Each of a band saw's two iron wheels needs a soft running surface for the blade, which makes 800 a year. The wheel's rim is turned to 410 mm diameter and 30 mm width. The blade's inner side must run at 208 mm radius. Blades are 3 to 16 mm wide, typically 10 x 0.65 mm, with set teeth that mustn't be blunted or pressed flat. They have to find the middle of the rim by themselves, as the rims have no flanges. Tension is 1,300 N in each run, over half a turn of wrap, and the driven wheel must pass on 327 N without slip. Speed goes up to 260 m/min. Oil mist and metal chips get onto the surface, and on the lower wheel a nylon brush sweeps it all the time.

Polyurethane stands oil, chips and brushing, and gives way under the teeth where bare iron would flatten their set.

The blade's radius leaves 3 mm over the rim. The pressure under a 10 mm blade is 1,300/(208 x 10) = 0.6 MPa, which is mild for this rubber.

Grip isn't critical. To pass on 327 N the two runs differ as 1,464 to 1,136 N, so over half a turn a friction of ln(1.29)/π = 0.08 is enough, and that leaves room for an oily surface.

The outside is crowned: 208 mm radius in the middle and 207.5 mm at both edges, in one smooth arc. A blade climbs to the highest part of a turning wheel, so it runs to the middle at any width.

The ring is pressed in a mould that parts at the crown, where the diameter is largest, so both halves draw off freely. It's symmetrical and can be glued on either way round.

CAD program (build123d, mm):

```python
"""Tyre."""

from functools import cache
from build123d import *

WHEEL_R = 208
TYRE_T = 3
TYRE_CROWN = 0.5
RIM_W = 30
RIM_R = WHEEL_R - TYRE_T


@cache
def make_tyre():
    edge = WHEEL_R - TYRE_CROWN
    with BuildPart() as tyre:  # crowned, so that the blade runs to its middle
        with BuildSketch(Plane.XZ):
            with BuildLine():
                Polyline((edge, 0), (RIM_R, 0), (RIM_R, RIM_W), (edge, RIM_W))
                ThreePointArc((edge, RIM_W), (WHEEL_R, RIM_W / 2), (edge, 0))
            make_face()
        revolve(axis=Axis.Z)
    return tyre.part


result = make_tyre()
```
